A mower's petrol tank is 60 mm deep from front to back and made of 1.52 mm steel sheet, with a 40 mm hole in the middle of its top; this part makes that hole into a filler for a bought cap. The cap has an M45 x 2 internal thread, which must engage from 12 to 26 mm above the sheet, closes on a rim at 26 mm, and has a skirt 54 mm across that comes down to 12 mm. It must pass a 21 mm petrol nozzle, stay tight on a 45 degree slope under vibration, and 300 are needed a year.

The thread is larger than the hole, so the neck stands on the sheet rather than passing through it. A spigot of 39.7 mm, 3 mm long, drops into the hole and centres it. A flange of 48 mm rests on top and gives the weld a thick edge to run round. It leaves 6 mm to the tank's front and back, clear of the top's edges.

I turn it from S235 tube, which welds easily to the tank and saves boring out a solid bar. The 34 mm bore takes the nozzle and lets air out beside it.

The flange ends at 6 mm, below the cap's skirt. From 6 to 10 mm a groove of 41.8 mm lets the threading tool run out, and still leaves a wall of 3.9 mm. The M45 x 2 thread goes from there to the flat rim at 26. It is masked when the tank is painted.

The part in OpenSCAD (millimetres):

```openscad
// Filler neck.

$fn = 96;

NECK_HOLE = 40;
NECK_THREAD = 45;
NECK_H = 26;

FILLER_NECK = [
    [NECK_HOLE / 2 - 0.15, -3],
    [NECK_HOLE / 2 - 0.15, 0],
    [24, 0],
    [24, 6],
    [20.9, 6],
    [20.9, 10],
    [NECK_THREAD / 2, 10],
    [NECK_THREAD / 2, NECK_H - 1.5],
    [NECK_THREAD / 2 - 1.5, NECK_H],
    [17, NECK_H],
    [17, -3]
];

// A round body about z from its half section (radius, z).
module turned(profile) {
    rotate_extrude()
        polygon(profile);
}

module filler_neck() {
    turned(FILLER_NECK);
}

filler_neck();
```
